Parts soaking in a washer's tank clean faster if the fluid moves, so we bubble air through it. Design the piece that spreads the air under the surface.

It screws into a fitting in the end wall, tapped M8 x 1 and 12 mm deep; the fitting's inner end is the datum. It runs almost level into the bath, 47 mm above the tank's underside, and may reach 250 mm from the datum. A steel rest, 1.5 mm thick, stands 161 mm out. Its slot is 9 mm wide and 14 mm high, and the piece goes in through it, thread first.

A 1.2 mm orifice upstream passes about 100 litres of free air a minute. People will lay parts on top. Nobody can say at what angle the thread will tighten. The fluid is mineral degreaser; 8,000 are needed a year.

The unknown angle settles the hole pattern. I drill seven 1.5 mm holes right through the tube, each a quarter turn from the last, so it bubbles much the same however it tightens.

Those 14 openings add up to 24.7 mm², some 22 times the orifice. The orifice therefore sets the flow, and little pressure builds up in the tube.

The tube is C260 brass, 8 mm outside with a 1.5 mm wall. The M8 x 1 thread is cut straight onto it for 10 mm and still leaves about 0.9 mm of metal. It slips through the 9 mm slot. The far end is pressed flat over 12 mm, which closes it without a plug.

At 220 mm long, it reaches 210 mm into the bath. Holes start 35 mm from the threaded end and follow every 25 mm. The rest falls at about 171 mm, between the holes at 160 and 185 mm, and blocks neither.

The model, in CadQuery:

```python
"""Air tube. Threaded M8 x 1 from z = 0, which sits 10 mm inside the fitting, so the fitting's inner end is at z = 10; the far end is pressed shut. The jets cross, so it bubbles alike however it tightens."""

import math

import cadquery as cq

TUBE_D = 8
TUBE_WALL = 1.5
TUBE_L = 220
TUBE_FLAT = 12
JET, JETS = 1.5, range(35, 186, 25)

round_l, flat_w = TUBE_L - TUBE_FLAT - 1.2 * TUBE_D, 1.57 * (TUBE_D - TUBE_WALL) + TUBE_WALL

# The round end of the transition is divided to suit the four edges of the flat
r = TUBE_D / 2
c = flat_w / 2 - TUBE_WALL
a = math.atan2(TUBE_WALL, c)
x, y = r * math.cos(a), r * math.sin(a)

transition = (
    cq.Workplane("XY", origin=(0, 0, round_l))
    .moveTo(r, 0)
    .threePointArc((0, r), (-x, y))
    .threePointArc((-r, 0), (-x, -y))
    .threePointArc((0, -r), (x, -y))
    .threePointArc((r * math.cos(a / 2), -r * math.sin(a / 2)), (r, 0))
    .close()
    .workplane(offset=1.2 * TUBE_D)
    .moveTo(c, TUBE_WALL)
    .lineTo(-c, TUBE_WALL)
    .threePointArc((-flat_w / 2, 0), (-c, -TUBE_WALL))
    .lineTo(c, -TUBE_WALL)
    .threePointArc((flat_w / 2, 0), (c, TUBE_WALL))
    .close()
    .loft()
)

flat = (
    cq.Workplane("XY", origin=(0, 0, TUBE_L - TUBE_FLAT))
    .slot2D(flat_w, 2 * TUBE_WALL)
    .extrude(TUBE_FLAT)
)

tube = (
    cq.Workplane("XY")
    .circle(TUBE_D / 2)
    .circle(TUBE_D / 2 - TUBE_WALL)
    .extrude(round_l)
    .union(transition)
    .union(flat)
)

for k, z in enumerate(JETS):
    jet = (
        cq.Workplane("YZ" if k % 2 else "XZ", origin=(0, 0, z))
        .circle(JET / 2)
        .extrude(TUBE_D, both=True)
    )
    tube = tube.cut(jet)

result = tube
```
